A sprayer's tank must come off by hand without being turned, and this ring is what holds it. Heights run down from the hub plate: a fixed head has an 80 mm body and, from 20 to 25 mm, a 92 mm flange; the tank's neck has an M96 × 3 thread from 27 to 43 mm. Hose fittings on the head reach down to 12 mm, and the tank's shoulder begins at 50 mm. The ring is put over the head from above, before the head is fitted. Tightened to about 4 N m it must press a gasket with 200 N, and a hard landing adds about 0.8 kN. Gloved hands, dust and crop chemicals are normal. Make 60 a year.

The ring turns on the head's flange and draws the neck up, so it is a union nut. An inward lip, 6 mm thick with an 80.5 mm hole, bears on the flange. The M96 thread's crests leave about 92.7 mm, so the 92 mm flange passes through it at assembly.

The ring fills 14 to 48 mm, 2 mm clear of fittings and shoulder. The thread overlaps the neck's by 15 mm, or five turns, ample for 1 kN in plastic. A relief of 97 mm bore above the thread lets the tool run out. The lowest 6 mm opens to 99 mm, to guide the neck in.

At 110 mm across, 4 N m takes 73 N at the rim. On a smooth rim a wet glove would slip: at a friction of 0.2, thumb and fingers would have to squeeze with about 180 N, too much at so wide a span. So twelve grooves are milled along the whole height of the rim, 7 mm wide and 2 mm deep, and the glove pushes on their edges. Between the grooves the wall is 5.5 mm at its thinnest, above the edge chamfer; the grooves leave 3.5 mm there, which is enough, as the load passes higher up. Acetal slides on the head and resists the spray. A mould would not pay at 60 a year, so the ring is turned.

The part in build123d (millimetres):

```python
"""Tank collar."""

from itertools import pairwise
from build123d import *

NECK_D = 96
COLLAR_D, COLLAR_H = 110, 48  # heights of collar and head count from the lower plate's underside
COLLAR_TOP, COLLAR_LIP, COLLAR_LEAD = -14, 6, 6  # the collar is a union nut, so the tank needn't turn
GRIPS, GRIP_W, GRIP_DEPTH = 12, 7, 2  # grooves in the rim, for a wet glove
HEAD_D = 80
HEAD_SHOULDER = COLLAR_TOP - COLLAR_LIP


def half_section(points):
    """The face that a turned piece is revolved from: (radius, z), or (radius, z, arc radius) where an arc leads there."""
    with BuildSketch(Plane.XZ) as section:
        with BuildLine():
            for a, b in pairwise([*points, points[0][:2]]):
                RadiusArc(a[:2], b[:2], b[2]) if len(b) > 2 else Line(a[:2], b)
        make_face()
    return section.sketch


RELIEF_R, RELIEF_Z = NECK_D / 2 + 0.5, HEAD_SHOULDER - 5
COLLAR = [(HEAD_D / 2 + 0.25, COLLAR_TOP), (COLLAR_D / 2, COLLAR_TOP), (COLLAR_D / 2, 1 - COLLAR_H), (COLLAR_D / 2 - 1, -COLLAR_H), (NECK_D / 2 + 1.5, -COLLAR_H),
          (NECK_D / 2 + 1.5, COLLAR_LEAD - 1.5 - COLLAR_H), (NECK_D / 2, COLLAR_LEAD - COLLAR_H), (NECK_D / 2, RELIEF_Z), (RELIEF_R, RELIEF_Z), (RELIEF_R, HEAD_SHOULDER),
          (HEAD_D / 2 + 0.25, HEAD_SHOULDER)]

with BuildPart() as collar:
    revolve(half_section(COLLAR), Axis.Z)
    with BuildSketch(), PolarLocations(COLLAR_D / 2, GRIPS):
        Rectangle(2 * GRIP_DEPTH, GRIP_W)
    extrude(amount=-2 * COLLAR_H, mode=Mode.SUBTRACT)

result = collar.part
```
